- Datum: the lid's ceiling, at mid-width, straight above the latch's pivot. x sideways, y rearward, depth downward.
- Job: separate a circuit board in the lid from the cargo below, and carry the lid's latch.
- Six lid posts for 2.9 mm screws end at depth 12: x = ±90 at y = 22.5 and 78.5; x = ±35 at y = 15.5.
- The board and its screws reach depth 11.4. A 2.5 mm cable leaves it rearward at x = -30.
- Latch: 105 mm wide, on two 2 mm pins, 10 mm long, at y = 0, depth 50.5. It swings 18 degrees. Two 4 mm springs at x = ±25, depth 46.2, push it forward from y = 4 with 5 N each. When shut, the feet of its 3 mm cheeks bear on the wall behind, at y = 4 and about depth 54.8.
- Cargo starts at depth 17 and y = 6.8; the case's deck is at depth 56.5. The rear ends before y = 91.5. The lid's front wall is at y = -3.3 round the latch, and the case's end walls are at x = ±106.5.
- Carrying the case pulls the latch down with 14 N.
- 2,000 a year, used at -10 to 40 °C.

One moulding can be both the board's cover and the latch's housing, which saves a bracket. It is ABS, since it is hidden and lightly loaded, with one slide in the tool for the latch's pocket.

A 2.5 mm plate lies against the six posts and stays clear of the cargo. A 2 mm upstand round its sides and rear stops 0.2 mm short of the ceiling and shuts the board in. A notch in the rear edge passes the cable.

At the front an apron drops to depth 56.1. It carries a pocket 109 mm wide for the 105 mm latch, with two spigots of 2.6 mm to centre the springs. The pocket's end walls are about 3.5 mm thick and hold the pins. Each pin takes 7 N downward when the case is carried. The springs push the latch forward with 10 N, and its feet, as far below the pins as the springs are above, add 10 N from the apron, so each pin also takes 10 N forward all the time. Together that is √(7² + 10²) = 12.2 N. It acts in the latch's cheek, 5.3 mm inward of the wall's middle, so the hole's edge sees 12.2 / (2 x 3.5) x (1 + 6 x 5.3 / 3.5) = 18 MPa. ABS yields at about 40 MPa, so the holes hold. The springs' share, 14 MPa, never lets up and ABS creeps, so a sample with its latch shut should spend a month at 40 °C and keep its pins straight and tight. Those holes are drilled and reamed after moulding, to keep them in line and tight on the pins. The two screws at y = 15.5 stand close behind the latch and take most of its pull.

The model, in OpenSCAD:

```openscad
// Lid inner cover, in the case's coordinates with z upward; the brief's datum lies at x = 0, y = -78.5, z = 152.5.

$fn = 96;
EPS = 0.01;

CASE_Y = 84.5;
CASE_TOP = 155;
CASE_R = 21;
WALL = 2.5;
INNER_WALL = 2.5;
DRAFT = 0.6;
CORNER_R = 1.2;
SEAM_FRONT = 96;
RECESS_X = 54.5;
RECESS_Z = [80, 114];
RECESS_Y = -74.5;
CLEAR = 3.3;
ROOF = CASE_TOP - WALL;
LATCH_AXIS = [-78.5, 102];
LATCH_SPRINGS = [[-25, 106.3], [25, 106.3]];
LINER_Z = 138;
LINER_X = 100;
LINER_REAR = 12;
LINER_SCREWS = [[-90, -56], [-90, 0], [90, -56], [90, 0], [-35, -63], [35, -63]];
HARNESS_HOLE = [-30, 73];

drilled = true;

top = LINER_Z + INNER_WALL;
low = SEAM_FRONT + 0.4;
back = RECESS_Y + INNER_WALL - 0.3;
rim = LINER_X - 2;

function slope(rise, angle = DRAFT) = rise * tan(angle);

// The right half of a profile, joined to its mirror image.
function mirrored(half) =
    concat(half, [for (i = [len(half) - 1 : -1 : 0]) [-half[i].x, half[i].y]]);

// A drafted wall with a fillet at its foot, as [distance out, height] points;
// sink carries the foot down into the base.
function wall(height, angle, sink = 0) =
    let (
        out = CORNER_R * (1 - sin(angle)) / cos(angle),
        steps = $fn / 4
    ) [
        if (sink > 0) [out, -sink],
        for (i = [0 : steps])
            let (t = 270 - (90 - angle) * i / steps)
            [out + CORNER_R * cos(t), CORNER_R + CORNER_R * sin(t)],
        [-slope(height, angle), height]
    ];

// A rectangle, symmetric about the y axis, with its two far corners rounded.
module outline(x, y0, y1, r) {
    hull() {
        translate([-x, y0]) square([2 * x, 1]);
        for (side = [-1, 1])
            translate([side * (x - r), y1 - r]) circle(r);
    }
}

// A convex solid through sections of a profile, given as [inset, height].
module loft(sections) {
    hull()
        for (s = sections)
            translate([0, 0, s.y])
                linear_extrude(EPS) offset(delta = -s.x) children();
}

// Extrudes a (y, z) profile along x.
module on_side(x) {
    translate([-x, 0, 0]) rotate([90, 0, 90]) linear_extrude(2 * x) children();
}

// The plate and the rim around its sides and rear.
module tray() {
    rim_top = ROOF - 0.2;
    difference() {
        loft([[0, LINER_Z], [0, top - EPS], [slope(rim_top - top, 1), rim_top - EPS]])
            outline(LINER_X, RECESS_Y, LINER_REAR, 4);
        translate([0, 0, top])
            loft(wall(ROOF - top, 1))
                outline(rim, -CASE_Y - 5, LINER_REAR - 2, 2);
        on_side(LINER_X + 1)
            polygon(concat(
                [for (p = wall(ROOF - top, 1)) [CASE_R - CASE_Y - p.x, top + p.y]],
                [[-CASE_Y, ROOF], [-CASE_Y, top]]
            ));
    }
}

// the apron behind the latch
module apron() {
    height = LINER_Z - low;
    foot_x = LINER_X - 5;
    lean = atan((foot_x - RECESS_X - 8) / height);
    intersection() {
        on_side(LINER_X)
            polygon(concat(
                [[RECESS_Y, LINER_Z + 1]],
                [for (p = wall(height, DRAFT, 1)) [back + slope(height) + p.x, LINER_Z - p.y]],
                [[RECESS_Y, low]]
            ));
        rotate([90, 0, 0])
            linear_extrude(CASE_Y)
                polygon(mirrored([for (p = wall(height, lean, 1)) [foot_x + p.x, LINER_Z - p.y]]));
    }
}

module latch_box() {
    depth = CASE_Y - WALL - 0.5 + RECESS_Y;
    sides = wall(depth, 1, 1);
    intersection() {
        translate([0, 0, low - 1])
            linear_extrude(RECESS_Z[1] - low + 10)
                polygon(mirrored([for (p = sides) [RECESS_X + 3.5 + p.x, RECESS_Y - p.y]]));
        on_side(LINER_X)
            polygon(concat(
                [for (p = sides) [RECESS_Y - p.y, RECESS_Z[1] + INNER_WALL + p.x]],
                [[RECESS_Y - depth, low + slope(depth, 1)], [RECESS_Y, low], [RECESS_Y + 1, low]]
            ));
    }
}

module latch_pocket() {
    depth = CASE_Y - WALL + RECESS_Y;
    translate([0, RECESS_Y, 0])
        rotate([90, 0, 0])
            loft([for (p = wall(depth, 1)) [slope(depth, 1) + p.x, p.y]])
                outline(RECESS_X, SEAM_FRONT - 5, RECESS_Z[1], 3);
}

difference() {
    union() {
        difference() {
            union() {
                tray();
                apron();
                latch_box();
            }
            latch_pocket();
        }
        for (p = LATCH_SPRINGS)
            translate([p.x, RECESS_Y + EPS, p.y])
                rotate([90, 0, 0])
                    cylinder(h = 2.5 + EPS, r1 = 2.6 / 2, r2 = 2.6 / 2 - slope(2.5, 3));
    }

    for (p = LINER_SCREWS)
        translate([p.x, p.y, LINER_Z - EPS])
            cylinder(h = INNER_WALL + 2 * EPS, d = CLEAR);

    loft([[slope(ROOF - top - 2, 3), top + 2], [0, ROOF]])
        translate([HARNESS_HOLE[0] - 3, LINER_REAR - 4]) square([6, 5]);

    if (drilled)
        on_side(RECESS_X + 4)
            translate(LATCH_AXIS) circle(d = 2);
}
```
